The end of a discharge floor sticks out beside a vibrating bowl and needs a bracket from the bowl's band.

Origin: the bowl's axis, at its seat; x runs to the right, y to the rear. The band has an outside radius of 193.5 mm. Support the floor at about x = 128. Its underside is 69 mm up there, and it covers y = -238 to -217.5. Two counterweights on the band overhang the space between as far out as y = -186, with their undersides at 63. Below, the room is free down to 30.

The bracket carries about 0.15 kg of floor and rails, shaken up and down with 8 g at 120 Hz; sideways the floor holds itself, but the bowl's twist of 0.2° each way shakes the bracket with about 40 g. Band and floor are stainless, and all is welded and wiped wet. Make it for 60 machines a year.

At x = 128 the band curves away, so the bracket has to bridge about 95 mm. I use an upright 4 mm plate, which puts its depth in the direction of the load.

The plate runs level from 40 to 61 mm, which passes 2 mm under the counterweights. Past them it steps up to 69 and gives the floor a seat 17.5 mm long. The load from the floor is only 12 N: 12 x 95 = 1.1 N m, or 4 N/mm² in the 21 mm deep section. Sideways the plate's own 0.066 kg pulls with 0.066 x 40 x 9.81 = 26 N across its 4 mm. Band and floor hold its two ends, so that makes 26 x 95 / 8 = 0.31 N m, or 5.5 N/mm². Together they stay under 10 N/mm². The depth serves stiffness, so that the floor's end doesn't flutter.

The plate meets the band at a slant. Across its 4 mm the band recedes by 3.5, and a square edge would touch at one corner only. So the root is ground to a bevel and fits all along for the weld.

It is laser cut from 304 and tumbled.

CAD program (FreeCAD, mm):

```python
"""Long exit gusset. It meets the band at a slant, so its root is bevelled.

Drawn lying flat: the solid's x axis is the brief's y, its y axis is the height above the bowl's seat, and its z axis runs to the right from the brief's x = 126. The variable x is the brief's x.
"""

from math import radians, sqrt, tan

import FreeCAD as App
import Part
from FreeCAD import Vector

SEAM = 0.1
BOWL_R, BAND_T, BAND_H = 190.5, 3, 177
BAND_R = BOWL_R + BAND_T
TRACK_T = 2
JOINT_STEP = 0.5  # floors and walls step away from the parts at their joints
EXIT_CENTRE = (15, -15)
EXIT_Z = 75
EXIT_FALL = 2
EXIT_R = 223
LANE_W = 17.5
EXIT_W = LANE_W + 2 * JOINT_STEP
BRACE_T = 4
EXIT_GUSSETS = ((55, 48, 55), (126, 40, 61))  # x and underside at the discharge's front edge, and top at the band
EXIT_GUSSET_ROOT = 40  # their underside at the band
EXIT_FRONT = EXIT_CENTRE[1] - EXIT_R


def outline(corners):
    """A face through corners (u, v), or (u, v, radius) where they are rounded."""
    points = [Vector(corner[0], corner[1], 0) for corner in corners]
    ends, arcs = [], []
    for i, (u, v, *radius) in enumerate(corners):
        p = points[i]
        if not radius:
            ends.append((p, p))
            arcs.append(None)
            continue
        r = radius[0]
        a = (points[i - 1] - p).normalize()
        b = (points[(i + 1) % len(points)] - p).normalize()
        half = a.getAngle(b) / 2
        setback = r / tan(half)
        start, end = p + a * setback, p + b * setback
        to_centre = (a + b).normalize()
        middle = p + to_centre * (sqrt(r ** 2 + setback ** 2) - r)
        ends.append((start, end))
        arcs.append(Part.Arc(start, middle, end).toShape())
    edges = []
    for i, arc in enumerate(arcs):
        if arc:
            edges.append(arc)
        edges.append(Part.LineSegment(ends[i][1], ends[(i + 1) % len(ends)][0]).toShape())
    return Part.Face(Part.Wire(edges))


def exit_z(x):
    return EXIT_Z - (x - EXIT_CENTRE[0]) * tan(radians(EXIT_FALL))


def band_y(x):
    """The front of the band, with the gap of a seam."""
    return -sqrt((BAND_R + SEAM) ** 2 - x ** 2)


def exit_gusset(x, low, high, root, tip=EXIT_FRONT):
    """The outline of a plate from the band out under the discharge floor."""
    top = exit_z(x + BRACE_T) - TRACK_T
    return outline([(root, EXIT_GUSSET_ROOT), (root, high), (tip + EXIT_W - 1, high, 1), (tip + EXIT_W - 1, top), (tip, top), (tip, low, 2)])


x, low, high = EXIT_GUSSETS[1]
root = band_y(x + BRACE_T)
plate = exit_gusset(x, low, high, root).extrude(Vector(0, 0, BRACE_T))
bevel = Part.Face(Part.makePolygon([
    Vector(band_y(x), 0, 0),
    Vector(root, 0, 0),
    Vector(root, 0, BRACE_T),
    Vector(band_y(x), 0, 0),
])).extrude(Vector(0, BAND_H, 0))

result = plate.cut(bevel)
Part.show(result)
```
